- The job: give the sloped keypad panel of a bench robot one clean, wipeable face round its keys and display.
- Datum: middle of the slope's upper edge; x to the right, s down the slope. The painted steel panel is 506 mm wide and 71 mm down the slope.
- 20 keys, 11 mm square, in panel windows of 11.5 mm: x = 53, 70, 83.3, 96.6, 109.9 and 125.5 at s = 23, 36.4 and 49.8; also x = 39.5 at s = 29.7 and 43.1.
- Keys stand 1.3 mm above the panel, travel 0.45 mm, and must stay proud when pressed.
- Display glass 56.1 x 40.6 mm, centred at x = -14.7, s = 36.4, its face 0.5 mm above the panel.
- Six fastener ends, 4.2 mm across, to be hidden: x = -48.7, 24 and 135.7 at s = 15 and 57.8.
- Fingers, glue and alcohol wipes. 500 a year.

Polyester film suits a face that is touched and wiped with alcohol. It is flat with many openings, so one die cuts outline and windows together and keeps them in register.

With its adhesive backing the film is 0.5 mm thick, which brings it level with the display glass, so no step collects glue. A key pressed by 0.45 mm still stands 0.35 mm above it.

The outline is 191 x 50.5 mm, centred at x = 43.2, s = 36.4. It reaches at least 0.9 mm past the edge of every fastener end, the tightest being the right-hand pair.

The key windows match the panel's at 11.5 mm, leaving 0.25 mm round each key. The narrowest web between two windows is 1.8 mm, so the film must be laid down flat in one go. The display window is 56.5 x 41 mm, 0.2 mm clear of the glass along each side; its corners are rounded by 0.5 mm, which leaves 0.08 mm at the glass's square corners. The outer corners have a 1 mm radius, so that they do not lift easily.

The part in CadQuery (millimetres):

```python
"""Keypad overlay."""

import cadquery as cq

OVERLAY = 0.5
KEY, KEY_GAP = 11, 0.25
KEYS = [(x, -s) for x in (53, 70, 83.3, 96.6, 109.9, 125.5) for s in (23, 36.4, 49.8)] + [(39.5, -29.7), (39.5, -43.1)]
KEYPAD_OVERLAY, KEYPAD_SCREEN = (43.2, -36.4, 191, 50.5), (-14.7, -36.4, 56.5, 41)  # middle, width, height


def plate(points, w, h, r):
    """Plates with rounded corners, as thick as the overlay, centred on the points."""
    return cq.Workplane("XY").pushPoints(points).rect(w, h).extrude(OVERLAY).edges("|Z").fillet(r)


def make_keypad_overlay():
    x, y, w, h = KEYPAD_OVERLAY
    overlay = plate([(x, y)], w, h, 1)
    x, y, w, h = KEYPAD_SCREEN
    screen = plate([(x, y)], w, h, 0.5)
    keys = plate(KEYS, KEY + 2 * KEY_GAP, KEY + 2 * KEY_GAP, 1.2 + KEY_GAP)
    return overlay.cut(screen).cut(keys)


result = make_keypad_overlay()
```
